- Job: one sheet of a 180 mm long rotor core that carries a servo motor's magnets.
- Shaft: 50.06 mm, with a lengthwise groove 8 mm wide whose floor is 22 mm from the axis. The core is pressed on.
- Magnets: ten round the rotor, glued on. Each is flat below, 22 mm wide and 4.4 mm thick in the middle; the outer faces must lie on a 45.4 mm radius.
- All sheets must line up, so that each magnet lies flat along the core.
- Around it: stator sheets of 0.5 mm M400-50A, in equal number, with a 93 mm bore.
- Peak torque 120 N m over the whole core, 2000 rpm, up to about 126 °C.
- Yearly need: 1.8 million at 0.5 mm.

The stator sheet leaves a disc of scrap from its 93 mm bore. This sheet is at most 86.9 mm across, so it comes out of that disc, in the same steel and the same progressive die. It costs no strip of its own.

Magnets with flat undersides want flat seats. Ten flats lie 41 mm from the axis, which puts the 4.4 mm tiles at 45.4 mm radius. Between the flats stand pips 1 mm high. They leave 22.2 mm for a 22 mm magnet, so each tile finds its place while the glue sets.

The bore is 50 mm, 0.06 mm tight on the shaft. A tongue 7.9 mm wide enters the shaft's groove and stops 0.3 mm above its floor. It lines up the flats from sheet to sheet, and its tip cannot lift the sheet off centre. Its roots need room too: they are rounded by 0.25 mm and have 0.05 mm of play at each side, so on a plain round bore a sharp groove edge would bite about 0.12 mm into them, where the press fit takes 0.03 mm, and could push the sheet off centre. The tongue therefore stands in a recess of the bore, 10 mm wide, with its floor 25.3 mm from the axis. There the rounding begins 0.34 mm beyond the groove's edges, which meet only the tongue's straight sides. The same punch cuts bore and recess, and the shaft's groove can keep its sharp edges.

Ten 5 mm holes lie on a 33 mm radius, one behind each magnet.

CAD program (CadQuery, mm):

```python
"""Rotor lamination."""

import math

import cadquery as cq

SHEET = 0.5
POLES = 10
ROTOR_FLAT = 41
MAGNET_W = 22
PIP_H = 1
CORE_BORE = 50
DRIVE_GROOVE_W, DRIVE_GROOVE_FLOOR = 8, 22  # a tongue of each sheet lies in it and sets the flats in line
ROOT_RECESS_W, ROOT_RECESS_FLOOR = 10, 25.3  # keeps the tongue's rounded roots clear of the groove's sharp edges
ROTOR_HOLE, ROTOR_HOLE_R = 5, 33


def rotor_outline():
    """Ten flats, parted by pips that place the magnets."""
    seat, pip = MAGNET_W / 2 + 0.1, ROTOR_FLAT + PIP_H
    pole = [(pip, -seat), (ROTOR_FLAT, -seat), (ROTOR_FLAT, seat), (pip, seat)]
    turns = [2 * math.pi * k / POLES for k in range(POLES)]
    return [
        (x * math.cos(a) - y * math.sin(a), x * math.sin(a) + y * math.cos(a))
        for a in turns
        for x, y in pole
    ]


def rotor_bore():
    r, recess = CORE_BORE / 2, ROOT_RECESS_W / 2
    recess_start = math.sqrt(r**2 - recess**2)
    tongue, tongue_tip = (DRIVE_GROOVE_W - 0.1) / 2, DRIVE_GROOVE_FLOOR + 0.3
    return (
        cq.Workplane("XY")
        .moveTo(recess, recess_start)
        .lineTo(recess, ROOT_RECESS_FLOOR)
        .lineTo(tongue, ROOT_RECESS_FLOOR)
        .lineTo(tongue, tongue_tip)  # tongue
        .lineTo(-tongue, tongue_tip)
        .lineTo(-tongue, ROOT_RECESS_FLOOR)
        .lineTo(-recess, ROOT_RECESS_FLOOR)
        .lineTo(-recess, recess_start)
        .threePointArc((0, -r), (recess, recess_start))
        .close()
        .extrude(SHEET)
    )


result = (
    cq.Workplane("XY")
    .polyline(rotor_outline())
    .close()
    .extrude(SHEET)
    .cut(rotor_bore())
    .edges("|Z")
    .fillet(0.25)
    .faces(">Z")
    .workplane(origin=(0, 0, SHEET))
    .polarArray(ROTOR_HOLE_R, 0, 360, POLES)
    .hole(ROTOR_HOLE)
)
```
